Please design a guard for the places where a turning shaft enters and leaves a hobbing machine's worm housing. One design should serve both ends.

Measure from the shaft's axis, which is level, and from the housing's end face. On the inner side the shaft is a bare spline, 60 mm across, and the face is a 185 mm disc with a 64 mm bore. On the outer side a fixed 70 mm tube covers the far part of it and enters a 73 mm bore in a 150 mm disc. Both discs are iron and may be tapped.

The housing travels 675 mm along the shaft. At the ends of its travel 223 mm stays free at the inner face and 300 mm at the outer. The tube's free end stands up to 360 mm from the outer face. On the inner side the free length ends at a coupling that turns with the shaft, 96 mm across and 100 mm long; a fixed bearing flange stands 6 mm behind it.

The shaft turns at about 96 rpm. Hands come from above and the sides; someone may lean on the outer end with 200 N. Coolant drips here. Quantity: 40 a year.

Folded sheet does this job: 3 mm S235, laser-cut, bent, welded and painted. The guard is a channel 116 mm wide, open below, so it can be lifted off with the shaft in place. It reaches 290 mm from the housing, which leaves 10 mm to the nearest obstacle on the outer side. On the inner side it passes over the coupling, 7 mm clear of it. Shaft beyond that length stays uncovered by this part: up to 223 + 675 - 290 = 608 mm of turning spline on the inner side, and 360 - 290 = 70 mm on the outer. Hands can reach both, and the turning coupling too, so this channel is the first of four that slide over one another as a telescopic cover. The machine must not run until the other three are on at each end.

The inner cover must run on over the coupling to the fixed flange behind it, and close to 223 + 100 + 6 = 329 mm; the outer one must close to 300 mm. Both must follow the 675 mm of travel. Four channels of 290 mm do that: at 329 + 675 = 1004 mm they still overlap by (4 × 290 - 1004) / 3 = 52 mm each.

The other three are asked of the designer of the fixed flange and of the tube's bracket, which hold the last one. They are of 2 mm S235, 290 mm long and open below, and each clears the one before by 5 mm over the roof and 1 mm at either side. A strip 10 mm wide and 4 mm high is welded across the free end of this guard's roof. It carries the next channel, and meets a like strip under that one's roof, 30 mm from the end nearer the housing, so at least 30 + 10 + 10 = 50 mm stays overlapped. The two middle channels need the same strip on top.

Drawn out, a middle channel has its weight 290 / 2 - 50 = 95 mm beyond the strip that carries it, and would tip onto the turning shaft. So the sides of all three end in lips, bent in by 10 mm, 1 mm under the sides of the one before. They hold the channel's own near end down, and the far end of the one before up. The narrowest pair leaves 116 + 2 × (1 + 2) - 2 × 10 = 102 mm open, which still passes over the 96 mm coupling: the four are slid into one another first, and set over the shaft together.

Roof and sides stand 20 mm clear of the 70 mm tube. A 70 mm wide tab is bent down from the roof against the housing and held by two M6 screws, 43 mm above the axis. It ends 36 mm above the axis, so it misses the tube by 1 mm.

The tab alone would bend if someone leaned on the guard. The sides therefore run on to touch the housing, down to 45 mm below the axis. With 200 N at the end, the screws pull 200 × 290 / 88 = 659 N between them.

The part in build123d (millimetres):

```python
"""Shaft guard. The shaft's axis is z, which leads away from the housing's end face at z = 0; y points up."""

from build123d import *

X, Y, Z = Vector(1, 0, 0), Vector(0, 1, 0), Vector(0, 0, 1)
HERE, CUT, SIDES = Location(), Mode.SUBTRACT, (-1, 1)


def both(half, middle=0):
    return middle - half, middle + half


def grid(us, vs):
    return [(u, v) for u in us for v in vs]


class Bolts:
    """Screws of one size at points of a joint face; their heads bear grip above it."""

    def __init__(self, d, length, grip, points, face=HERE, kind="Screw"):
        self.d, self.length, self.grip, self.name = d, length, grip, f"{kind} M{d}x{length}"
        self.seats = [face * Pos(u, v) for u, v in points]


CLEARANCE = {4: 4.5, 5: 5.5, 6: 6.6, 8: 9, 10: 11, 12: 13.5, 16: 17.5, 20: 22, 24: 26}
COUNTERBORE = {4: 8, 5: 10, 6: 11, 8: 15, 10: 18, 12: 20, 16: 26, 20: 33, 24: 40}
GUARD, GUARD_BOLTS = (116, 290, 3), Bolts(6, 16, 3, grid(both(22), [43]))
GUARD_STOP = (70, 10, 4)  # the strip that carries and catches the next channel of the telescopic cover: across, along the shaft, height
SHAFT_TUBE = (70, 3, 665)


def block(xs, ys, zs, r=0, along=Axis.Z, mode=Mode.ADD):
    """A block between limits; r rounds its edges along one axis."""
    (x0, x1), (y0, y1), (z0, z1) = sorted(xs), sorted(ys), sorted(zs)
    solid = Solid.make_box(x1 - x0, y1 - y0, z1 - z0, Plane((x0, y0, z0)))
    add(solid.fillet(r, solid.edges().filter_by(along)) if r else solid, mode=mode)


def boss(d, span, *places, mode=Mode.ADD):
    """A cylinder over span along the z axis of each place."""
    solid = Solid.make_cylinder(d / 2, abs(span[1] - span[0]), Plane.XY.offset(min(span)))
    add([solid.moved(at) for at in places or [HERE]], mode=mode)


def bore(d, span, *places):
    boss(d, span, *places, mode=CUT)


def outline(corners, plane=Plane.XY):
    """A sketch through corners (u, v) or (u, v, radius)."""
    with BuildSketch(plane) as sketch:
        with BuildLine():
            Polyline(*[c[:2] for c in corners], close=True)
        make_face()
        for u, v, radius in (c for c in corners if len(c) == 3):
            fillet(sketch.vertices().sort_by_distance((u, v, 0))[0], radius)
    return sketch.sketch


def prism(corners, way, span, mode=Mode.ADD):
    """An outline in (y, z), (x, z) or (x, y), extruded over span along X, Y or Z."""
    plane = Plane.YZ.offset(span[0]) if way == X else Plane.XZ.offset(-span[0]) if way == Y else Plane.XY.offset(span[0])
    extrude(outline(corners, plane), span[1] - span[0], dir=way, mode=mode)


def drill(bolts, sink=0, at=HERE):
    """The clearance holes of a set of screws, counterbored by sink above the heads' seats."""
    bore(CLEARANCE[bolts.d], (0, bolts.grip), *[at * seat for seat in bolts.seats])
    if sink:
        bore(COUNTERBORE[bolts.d], (bolts.grip, bolts.grip + sink), *[at * seat for seat in bolts.seats])


(width, length, t), tab = GUARD, SHAFT_TUBE[0] / 2 + 1
half = width / 2
with BuildPart() as guard:
    prism([(half, -45), (half, half, 2 * t), (-half, half, 2 * t), (-half, -45),
           (t - half, -45), (t - half, half - t, t), (half - t, half - t, t), (half - t, -45)], Z, (3 * t, length))
    for side in SIDES:  # the sides prop it against the housing
        block((side * (half - t), side * half), (-45, 20), (0, 3 * t))
    block(both(GUARD_STOP[0] / 2), (half, half + GUARD_STOP[2]), (length - GUARD_STOP[1], length))
    prism([(tab, 0), (half, 0, 2 * t), (half, 3 * t), (half - t, 3 * t), (half - t, t, t), (tab, t)], X, both(35))
    drill(GUARD_BOLTS)

result = guard.part
```
